This is the frame of a small indoor robot on two rubber tracks, 3,000 a year. From mid-plane x = 0, front y = 0 and top z = 0, in mm:
- Gear motors lie inside, against x = ±44.5: shaft at y 97.5, z −19, in a collar 9 across; two M3 screws at y 77, 17.5 apart; strap hook 2 x 4 at y 64.5.
- Idler screws: M3, y 11.5, z −19, adjustable ±2.
- A servo, 12.2 x 22.8, rises through the top at y 30.3; M2 screws at y 16.4 and 44.2.
- Pillars: M3, x ±36, y 61 and 115. A 77 x 21 cell holder dips 2 below the top at y 87, and four leads pass up round it.
- Line sensor: M3, x ±8, y 23, hung at z −25; its top, 70 wide from y 7 to 20, must be seen.
- Lead tied at (−12, 54). Accessories: M3, 8 pitch.

Each wheel pulls 4.8 N lengthwise at x = ±59.9.

Motors, idlers, servo and boards need faces in three directions, so one sheet is laser-cut and folded: a deck, two side walls 30.5 mm deep, and a front wall whose foot turns back as the sensor's shelf. It is 1.5 mm aluminium 5052-H32, painted white.

A wheel's 4.8 N acts 13.9 mm outside the wall and bends it with 67 N mm. Over a 20 mm strip that is 67 / 7.5 = 9 MPa, so the walls need no ribs.

The idler holes are slots with 2 mm of travel each way. The servo's window is 18 mm wide for a 12.2 mm case, which leaves room to roll the servo in past the shelf, with its ears under the deck. A 79 x 30 mm window clears the cell holder by 1 mm at each end, and one in the shelf shows the sensor's top. The holder's window ends 6.5 mm from the walls' outer faces, because an 8 mm die needs about 6 mm of sheet to rest on. A window of 82.6 mm, with room for a lead past the holder's end, would leave only 4.7 mm, and the walls would fold untrue beside the motors. So the four leads pass in front of the holder, where the window leaves 3.5 mm, and behind it, where it leaves 5.5 mm. The wiring's designer is asked to move the servo's lead, of 1.1 mm wires, from x 40 at the holder's end to x 27 in front of it. The deck's accessory holes are 4.2 mm, so M3 screws have play. The front bend has a 44 mm notch, and a small tab is folded in from each side wall.

CAD program (CadQuery, mm):

```python
"""Chassis."""

import math
import cadquery as cq

T = 1.5
BEND_R = 1.5
BEND = BEND_R + T  # outer radius
GRID = 8  # pitch of the accessory holes
GRID_HOLE = 4.2
M3_CLEAR = 3.4
M2_CLEAR = 2.2
TIE_SPAN, TIE_SLOT = 4.4, (2, 3.5)  # a tie draws a lead down on the web between two slots
AXLE_Z = 22.5
IDLER_Y = 11.5
IDLER_TAKE_UP = 2  # each way, in a slot behind the idler's washer
WHEELBASE = 86
DRIVE_Y = IDLER_Y + WHEELBASE
DECK_Z = 41.5
AXLE_DROP = DECK_Z - AXLE_Z
CHASSIS_W = 92
DECK_W = CHASSIS_W - 2 * BEND
DECK_L, TAIL_L, TAIL_W = 119.5, 121, 40
SIDE_H, SIDE_FRONT, SIDE_ROOT, SIDE_REAR = 30.5, -1, 4.5, 106
FRONT_H = 25
NOTCH_W, NOTCH_H, NOTCH_L = 44, 13, 5.2
FRONT_HOLE_X, FRONT_HOLE_DROP, NOSE_HOLE_DROP = 32, 8.5, 17.5
SHELF_L, SHELF_WINDOW_W, SHELF_WINDOW_Y = 28, 74, (6, 21.5)
SHELF_HOLE_Y, SHELF_EAR_R = 23, 4
DECK_HOLE_X, DECK_HOLE_Y = 28, 9.5
DECK_SLOT_Y, DECK_SLOT_L, DECK_SLOT_W = (19.5, 31.5), 8.5, 4.4
LEAD_SLOT_Y, LEAD_SLOT_L, LEAD_SLOT_W = 10.6, 21, 6.6
SERVO_WINDOW = (18, 23.2)
CELL_WINDOW, CELL_WINDOW_Y = (79, 30), 88  # its ends leave 6.5 of sheet for the die at the side bends
TAIL_HOLES = [(-20, 109), (20, 109), (-GRID, 114), (0, 114), (GRID, 114)]
SHAFT_HOLE = 11
HOOK_WINDOW, HOOK_Y = (4, 6.5), 64.5
SIDE_WINDOW, SIDE_WINDOW_AT = (17, 19), (40.5, -16.5)
TAB_Y, TAB_L, TAB_H, TAB_Z = 33, 11, 10, -19.5
SPARE_HOLE = (3.5, -25.5)
DECK_TIE = (-12, 54)
MOTOR_HOLE_X = 20.5
MOTOR_HOLE_PITCH = 17.5
SERVO_L = 22.8
SERVO_W = 12.2
SERVO_PITCH = 27.8
SERVO_MID = SERVO_W / 2 - SERVO_L / 2
SERVO_HOLES = (SERVO_MID + SERVO_PITCH / 2, SERVO_MID - SERVO_PITCH / 2)
SWING_Y = 25
HEAD_HOLE = 4
BOARD_Y = 88
BOARD_HOLES = [(x, y) for y in (-27, 27) for x in (-36, 36)]
BOARD_HOLE = 3.2
SIDES = (1, -1)  # left, right


def outline(corners):
    """A polygon of (x, y) or (x, y, radius) corners."""
    points = [c[:2] for c in corners]
    turn = sum(a[0] * b[1] - b[0] * a[1] for a, b in zip(points, points[1:] + points[:1]))
    if turn < 0:
        points = points[::-1]
    shape = cq.Sketch().polygon(points + points[:1])
    for x, y, *radius in corners:
        if radius:
            corner = cq.selectors.NearestToPointSelector((x, y, 0))
            shape.reset().vertices(corner).fillet(radius[0])
    return shape.reset()


def both_halves(corners):
    return corners + [(-x, *rest) for x, *rest in corners[::-1]]


def channel(width, height):
    """Section of a folded U whose back lies on y = 0; a negative height hangs its legs down."""
    w, t = width / 2, math.copysign(T, height)
    return outline([(w, 0, BEND), (w, height), (w - T, height), (w - T, t, BEND_R), (T - w, t, BEND_R), (T - w, height), (-w, height), (-w, 0, BEND)])


def rounded_rect(size, radius, *centres):
    """A rectangle with rounded corners at each centre."""
    return cq.Sketch().push(centres).rect(*size).reset().vertices().fillet(radius).reset()


def tie_slots(x, y):
    """For a cable tie round a lead that runs along y."""
    pitch = TIE_SPAN + TIE_SLOT[0]
    return rounded_rect(TIE_SLOT, 0.4, (x - pitch / 2, y), (x + pitch / 2, y))


# side walls
chassis = (
    cq.Workplane("XZ", origin=(0, SIDE_FRONT, 0))
    .placeSketch(channel(CHASSIS_W, -SIDE_H))
    .extrude(SIDE_FRONT - SIDE_REAR)
)
side_profile = outline([(SIDE_ROOT, 1), (SIDE_REAR, 1), (SIDE_REAR, -SIDE_H, 4), (SIDE_FRONT, -SIDE_H, 4),
                        (SIDE_FRONT, -BEND - T, 3), (SIDE_ROOT, -BEND - T, 1)])
chassis = chassis.intersect(cq.Workplane("YZ").placeSketch(side_profile).extrude(CHASSIS_W, both=True))

# front wall and sensor shelf
front_profile = outline([(SIDE_REAR, 0), (0, 0, BEND), (0, -FRONT_H, BEND), (SHELF_L, -FRONT_H), (SHELF_L, T - FRONT_H),
                         (T, T - FRONT_H, BEND_R), (T, -T, BEND_R), (SIDE_REAR, -T)])
chassis = (
    chassis.union(cq.Workplane("YZ").placeSketch(front_profile).extrude(DECK_W / 2, both=True))
    .edges("|Z")
    .filter(lambda e: abs(e.Center().y - SHELF_L) < 0.01)
    .fillet(2)
)

# tail
tail = outline(both_halves([(DECK_W / 2, SIDE_REAR), (DECK_W / 2, DECK_L, 3), (TAIL_W / 2 + 2, DECK_L, 3), (TAIL_W / 2 - 2, TAIL_L, 3)]))
chassis = chassis.union(cq.Workplane("XY").placeSketch(tail).extrude(-T))

# deck openings
columns = [s * DECK_HOLE_X + d for s in SIDES for d in (-GRID / 2, GRID / 2)]
deck_openings = (
    cq.Workplane("XY")
    .placeSketch(
        rounded_rect(CELL_WINDOW, 3, (0, CELL_WINDOW_Y)),
        rounded_rect(SERVO_WINDOW, 0.5, (0, SWING_Y - SERVO_MID)),
        tie_slots(*DECK_TIE),
    )
    .extrude(-T)
    .pushPoints([(0, SWING_Y - x) for x in SERVO_HOLES])
    .circle(M2_CLEAR / 2)
    .extrude(-T)
    .pushPoints([(0, LEAD_SLOT_Y)])
    .slot2D(LEAD_SLOT_L, LEAD_SLOT_W)
    .extrude(-T)
    .pushPoints([(x, DECK_HOLE_Y) for x in columns] + TAIL_HOLES)
    .circle(GRID_HOLE / 2)
    .extrude(-T)
    .pushPoints([(x, y) for x in columns for y in DECK_SLOT_Y])
    .slot2D(DECK_SLOT_L, DECK_SLOT_W, 90)
    .extrude(-T)
    .pushPoints([(x, BOARD_Y + y) for x, y in BOARD_HOLES])
    .circle(M3_CLEAR / 2)
    .extrude(-T)
)
chassis = chassis.cut(deck_openings)

# notch through the front bend, and the front wall's holes
notch = cq.Workplane("XY").placeSketch(rounded_rect((NOTCH_W, 2 * NOTCH_L), 2, (0, 0))).extrude(-BEND)
front_openings = (
    cq.Workplane("XZ")
    .placeSketch(rounded_rect((NOTCH_W, 2 * NOTCH_H), 1, (0, 0)))
    .extrude(-T)
    .pushPoints([(s * FRONT_HOLE_X, -FRONT_HOLE_DROP - d) for s in SIDES for d in (0, GRID)])
    .circle(HEAD_HOLE / 2)
    .extrude(-T)
    .pushPoints([(x, -NOSE_HOLE_DROP) for x in (-GRID, 0, GRID)])
    .circle(M3_CLEAR / 2)
    .extrude(-T)
)
chassis = chassis.cut(notch).cut(front_openings)

# window for the line sensor
front, rear = SHELF_WINDOW_Y
ears = [(-GRID, SHELF_HOLE_Y), (GRID, SHELF_HOLE_Y)]
shelf_window = (
    cq.Workplane("XY", origin=(0, 0, -FRONT_H))
    .placeSketch(rounded_rect((SHELF_WINDOW_W, rear - front), 2, (0, (front + rear) / 2)))
    .extrude(T)
    .pushPoints(ears)
    .circle(SHELF_EAR_R)
    .cutBlind(T)
    .pushPoints(ears)
    .circle(M3_CLEAR / 2)
    .extrude(T)
)
chassis = chassis.cut(shelf_window)

# axles and motors
side_openings = (
    cq.Workplane("YZ", origin=(CHASSIS_W / 2 - T, 0, 0))
    .placeSketch(
        rounded_rect(HOOK_WINDOW, 0.5, (HOOK_Y, -AXLE_DROP)),
        rounded_rect(SIDE_WINDOW, 1, SIDE_WINDOW_AT),
    )
    .extrude(T)
    .pushPoints([(IDLER_Y, -AXLE_DROP)])
    .slot2D(2 * IDLER_TAKE_UP + M3_CLEAR, M3_CLEAR)
    .extrude(T)
    .pushPoints([(DRIVE_Y - MOTOR_HOLE_X, s * MOTOR_HOLE_PITCH / 2 - AXLE_DROP) for s in SIDES])
    .circle(BOARD_HOLE / 2)
    .extrude(T)
    .pushPoints([(DRIVE_Y, -AXLE_DROP)])
    .circle(SHAFT_HOLE / 2)
    .extrude(T)
    .pushPoints([SPARE_HOLE])
    .circle(HEAD_HOLE / 2)
    .extrude(T)
)
chassis = chassis.cut(side_openings).cut(side_openings.mirror("YZ"))

# a tab is folded in from each side window
wall, root = CHASSIS_W / 2, TAB_Y + BEND
tab_profile = outline([(wall, TAB_Y - 2), (wall, root, BEND), (wall - TAB_L, root), (wall - TAB_L, root - T), (wall - T, root - T, BEND_R), (wall - T, TAB_Y - 2)])
tab = cq.Workplane("XY", origin=(0, 0, TAB_Z)).placeSketch(tab_profile).extrude(TAB_H / 2, both=True)
chassis = chassis.union(tab).union(tab.mirror("YZ"))

result = chassis
```
